We need one small bracket that serves fourteen places on the drone's landing gear: under the hub plate, over the cargo plate, and above and below the battery cradles. In each place a flat plate or the end of an 8 mm strut is fixed beside a 16 mm aluminium tube. The seat always lies 21 mm from the tube's axis and parallel to it.

An M4 screw or stud comes in square to the seat, on the line through the tube's axis, and reaches up to 8 mm deep. The hardest landing pushes 320 N against the seat; the cargo pulls with up to 110 N. The bracket must never turn or creep along the tube, and the tubes are slid in before the gear is closed. Rain and vibration are normal. That makes 28,000 a year.

One shape for all fourteen places keeps the set-up cost low. It is a block 14 mm long, round over the tube and flat at the seat, profiled and reamed from 6061 flat bar.

The 16.1 mm bore leaves 0.1 mm for adhesive, and chamfers at both ends lead the tube in. A 4 mm spring pin crosses block and tube on the axis. It fixes place and angle while the adhesive cures, and afterwards stops turning and creep even if the bond fails.

The block is 22 mm wide, so about 3 mm of wall stand beside the tube. Under a pull of 110 N they carry less than 2 MPa even beside the pin. The M4 thread runs from the seat up to the bore, 13 mm long, so an 8 mm screw end never touches the tube.

The model, in OpenSCAD:

```openscad
// Plate hanger. Bonded and pinned on a tube, it carries a plate or a strut

$fn = 96;

BOND = 0.1;  // play of a bonded or bolted tube socket
LEAD = 0.5;  // lead-in chamfers
SPRING_PIN_D = 4;
PLATE_T = 2;
PLATE_GAP = 44;
DECK = PLATE_GAP / 2 + PLATE_T;  // outer faces of the plates, from the arm plane
KNEE_DROP = 45;
LEG_D = 16;
FITTING_W = 22;
HANGER_T = 14;
HANGER_DROP = KNEE_DROP - DECK;
GEAR_SEAT = LEG_D + BOND;
eps = 0.01;

module profile() {
    circle(d = FITTING_W);
    translate([-FITTING_W / 2, -HANGER_DROP])
        square([FITTING_W, HANGER_DROP]);
}

// tube socket along z, with a lead-in at both ends
module socket() {
    cylinder(d = GEAR_SEAT, h = HANGER_T + 2 * eps, center = true);
    for (side = [0, 1])
        mirror([0, 0, side])
            translate([0, 0, HANGER_T / 2 - LEAD])
                cylinder(r1 = GEAR_SEAT / 2, r2 = GEAR_SEAT / 2 + LEAD + eps, h = LEAD + eps);
}

module hanger() {
    difference() {
        rotate([90, 0, 90])
            linear_extrude(HANGER_T, center = true)
                profile();
        rotate([0, 90, 0])
            socket();
        rotate([90, 0, 0])
            cylinder(d = SPRING_PIN_D, h = FITTING_W + 2, center = true);
        translate([0, 0, -HANGER_DROP - eps])
            cylinder(d = 4, h = HANGER_DROP + eps);
    }
}

hanger();
```
